Two service openings in a mower's top cover each need a raised edge that keeps rain out and presses into the hatch's seal. Two of these parts surround one opening.

- Opening: 312 × 510 mm, corner radius 25 mm, in 1.5 mm weldable steel sheet. Its centre and the sheet's outer face are the datum.
- Closed hatch: its inner face is 19 mm above the sheet and carries a soft sponge seal, 5 mm thick and 14 mm wide. The seal is a rectangle centred about 0.8 mm outside the opening's straight edges.
- The seal should be squeezed by about 1.5 mm. It pushes back with some 20 kPa.
- Batteries and tools pass through, so the opening must stay clear.
- 600 a year, for outdoor use.

Two equal L-shaped halves surround the opening with one bend each, where a closed frame would be awkward to fold. One part number serves all four places on the machine.

Each half has a long leg of about 512 mm and a short one of 315 mm, in 1.52 mm DC01 that welds to the cover. The inner faces stand flush with the opening's straight edges, so nothing narrows it. The long leg is one sheet thickness short at its free end, which butts against the inside of the other half's short leg.

Height sets the seal. The sponge's free face is 14 mm above the cover, so a rim of 15.5 mm presses 1.5 mm into it. Over 1,650 mm of edge, 1.52 mm wide, 20 kPa makes only about 50 N, so thin sheet is stiff enough. The laser cuts the strip, and the brake folds it to 2 mm inside radius.

The part in build123d (millimetres):

```python
"""Hatch rim."""

import math
from build123d import *

GA16 = 1.52
SEAM_GAP = 0.25
OPENING_U = (14, 326)
OPENING_W = 510
RIM_H = 15.5


def tan(a):
    return math.tan(math.radians(a))


def folded(facets, bends, t, r, seams=(), relief=0):
    """Bent sheet. facets: the corners of each flat face, as if the bends were sharp; the metal lies behind the first,
    whose corners run anticlockwise. bends: pairs of facets, parent first. seams: pairs that meet at an open corner."""
    corners = {name: [Vector(p) for p in points] for name, points in facets.items()}
    normal = {name: sum((p.cross(q) for p, q in zip(ps, ps[1:] + ps[:1])), Vector()).normalized() for name, ps in corners.items()}

    def crease(a, b):
        axis = normal[a].cross(normal[b]).normalized()
        at = min(corners[b], key=lambda p: abs((p - corners[a][0]).dot(normal[a])))
        ways = [normal[k].cross(axis) for k in (a, b)]
        ways = [w if sum((p - at).dot(w) for p in corners[k]) > 0 else -w for k, w in zip((a, b), ways)]
        return axis, at, ways, 180 - ways[0].get_angle(ways[1])

    trims, folds = [], []
    for a, b in bends:
        axis, at, ways, angle = crease(a, b)
        if axis.cross(ways[0]).dot(normal[a]) * axis.cross(ways[1]).dot(normal[b]) > 0:
            normal[b] = -normal[b]
        radius = -(r + t) if ways[1].dot(normal[a]) < 0 else r
        starts = [at + w * abs(radius) * tan(angle / 2) for w in ways]
        trims += zip((a, b), starts, ways)
        folds.append((a, b, axis, starts, ways, angle, radius))
    for a, b in seams:
        _, at, ways, angle = crease(a, b)
        trims += [(k, at + w * (t * tan(angle / 2) + SEAM_GAP), w) for k, w in zip((a, b), ways)]
    for name, start, way in trims:
        kept = []
        for p, q in zip(corners[name], corners[name][1:] + corners[name][:1]):
            dp, dq = (p - start).dot(way), (q - start).dot(way)
            kept += [p] * (dp >= 0) + ([p + (q - p) * (dp / (dp - dq))] if dp * dq < 0 else [])
        corners[name] = kept
    solids = [Solid.extrude(Face(Wire.make_polygon(ps)), normal[name] * -t) for name, ps in corners.items()]
    for a, b, axis, starts, ways, angle, radius in folds:
        spans = [[(p - s).dot(axis) for p in corners[k] if abs((p - s).dot(w)) < 1e-6] for k, s, w in zip((a, b), starts, ways)]
        p, q = (starts[0] + axis * v for v in (max(map(min, spans)) + relief, min(map(max, spans)) - relief))
        edge = Face(Wire.make_polygon([p, q, q - normal[a] * t, p - normal[a] * t]))
        solids.append(Solid.revolve(edge, angle, Axis(p + normal[a] * radius, normal[a].cross(normal[b]))))
    add(solids[0].fuse(*solids[1:]).clean())


u, v = (OPENING_U[1] - OPENING_U[0]) / 2 + GA16, OPENING_W / 2 + GA16
with BuildPart() as rim:
    folded({"long": [(u, GA16 - v, 0), (u, v, 0), (u, v, RIM_H), (u, GA16 - v, RIM_H)],
            "short": [(u, v, 0), (-u, v, 0), (-u, v, RIM_H), (u, v, RIM_H)]}, [("long", "short")], GA16, 2)

result = rim.part
```
